The deck of an outdoor cart is a shallow folded well that collects rain and leads it to drains. Its four corners are open, because the sheet is notched there for bending. Design the piece that shuts them.
- Datum: the corner where the inner faces of two walls would meet, on the well's floor.
- One wall starts 7.5 mm from that corner and the other 4.5 mm. Which is which alternates from corner to corner.
- The floor is missing in the notch too.
- Inside radius between floor and walls: 1.5 mm.
- A rubber edge seal hangs on the walls, down to 12.5 mm above the floor.
- Outdoors, in sun and rain, with no load but water.
- Four a year.

Welding thin sheet at four corners would distort it, so I fill each with a small block bedded in sealant. PETG stands water and weather well enough, and four pieces suit a printer.

Both sides are 14 mm long, so one shape serves all four corners by turning it. They overlap the walls by at least 6.5 mm past the wider notch, which gives the sealant a proper land, and the same square covers the hole in the floor. The height is 12 mm, just under the edge seal.

The two lower edges along the walls are rounded to 1.7 mm, to clear the 1.5 mm bend and let the block sit down on the floor. The free corner has a 5 mm radius. It is printed upside down, on its flat top, and nearly solid so that water can't creep through the infill.

CAD program (FreeCAD, mm):

```python
"""Deck corner. Bedded in sealant, it shuts a folded corner of the well, whose walls are x = 0 and y = 0."""

import FreeCAD as App
import Part
from FreeCAD import Vector

DECK_T = 1.5
CORNER_SIZE = (14, 12)

wide, high = CORNER_SIZE
corner = Part.makeBox(wide, wide, high)
corner = corner.makeFillet(5, [e for e in corner.Edges if min(e.CenterOfMass.x, e.CenterOfMass.y) > wide - 0.01])
corner = corner.makeFillet(
    DECK_T + 0.2,
    [e for e in corner.Edges if e.CenterOfMass.z < 0.01 and min(e.CenterOfMass.x, e.CenterOfMass.y) < 0.01],
)

result = corner
Part.show(result)
```
